At the head of a lid lift on a plasma etch module, this piece ties two guide rods to the square tube round them, so that rods and tube sway as one. With the tube's axis and upper end as datum, the tube is 150 outside and 140 inside; the 25 mm rods stand at x ±42, 40 behind the axis, end level with the tube and are tapped M10, 24 deep, while the carriage that slides on them stops 15 below. A cable box 138 wide is welded to the tube's back and rises 11 past its end, with its front edges in line with the tube's back face. The lid's 420 N m pushes the rods' heads sideways with 420 / 1.115 = 380 N, an earthquake of 0.94 g on its 105 kg adds up to 970 N, and 360 pieces a year go into clean rooms.

Rods and tube end at one level, so a flat plate, 150 wide like the tube, can seat on all of them. Below it a spigot 139.6 square and 5 deep enters the tube with 0.2 of play on each side. It passes on the sideways push at (380 + 970) / (5 x 131) = 2 N/mm².

The spigot is a frame, 126 wide inside. If it were solid, it would land on the rods before the plate reached the tube. It ends 10 above the raised carriage.

The plate is 20 thick, which leaves 15 of an M10 x 35 screw for the thread in each rod. The screw holes are 11 wide. Their 0.5 of play round each screw lets the spigot alone set the cap's place, and the tightened screws then hold the rods by friction.

The plate's back edge ends 74 behind the axis, which leaves a gap of 1 to the cable box. A full square would touch the box, and the spigot can give way by only 0.2, less than a welded box may be out.

The cap is milled from a block of 6061-T6, as 360 a year don't pay for a casting tool.

The model, in FreeCAD:

```python
"""Column cap. The tube's axis is z, its upper end lies at z = 1165, and +y is behind."""

import FreeCAD as App
import Part
from FreeCAD import Vector


def both(half, middle=0):
    return middle - half, middle + half


CLEAR = {4: 4.5, 5: 5.5, 6: 6.6, 8: 9, 10: 11, 12: 13.5, 16: 17.5, 24: 26}
COLUMN_W = 150
COLUMN_WALL = 5
COLUMN_Z = (50, 1165)
CAP_T = 20
BOX_GAP = 1  # between the plate's back edge and the cable box
RODS = [(x, 40) for x in both(42)]


def square(side, r, span, short=0):
    """A square block about the z axis, with its upright edges rounded by r; its back can end so far short."""
    low, high = span
    block = Part.makeBox(side, side - short, high - low, Vector(-side / 2, -side / 2, low))
    upright = [e for e in block.Edges if abs(e.Vertexes[0].Z - e.Vertexes[1].Z) > 1e-6]
    return block.makeFillet(r, upright)


def column_spigot(span):
    return square(COLUMN_W - 2 * COLUMN_WALL - 0.4, 4, span).cut(square(COLUMN_W - 24, 8, span))


cap = square(COLUMN_W, 6, (COLUMN_Z[1], COLUMN_Z[1] + CAP_T), BOX_GAP)
cap = cap.fuse(column_spigot((COLUMN_Z[1] - 5, COLUMN_Z[1]))).removeSplitter()
for x, y in RODS:
    cap = cap.cut(Part.makeCylinder(CLEAR[10] / 2, CAP_T, Vector(x, y, COLUMN_Z[1])))

result = cap
Part.show(result)
```
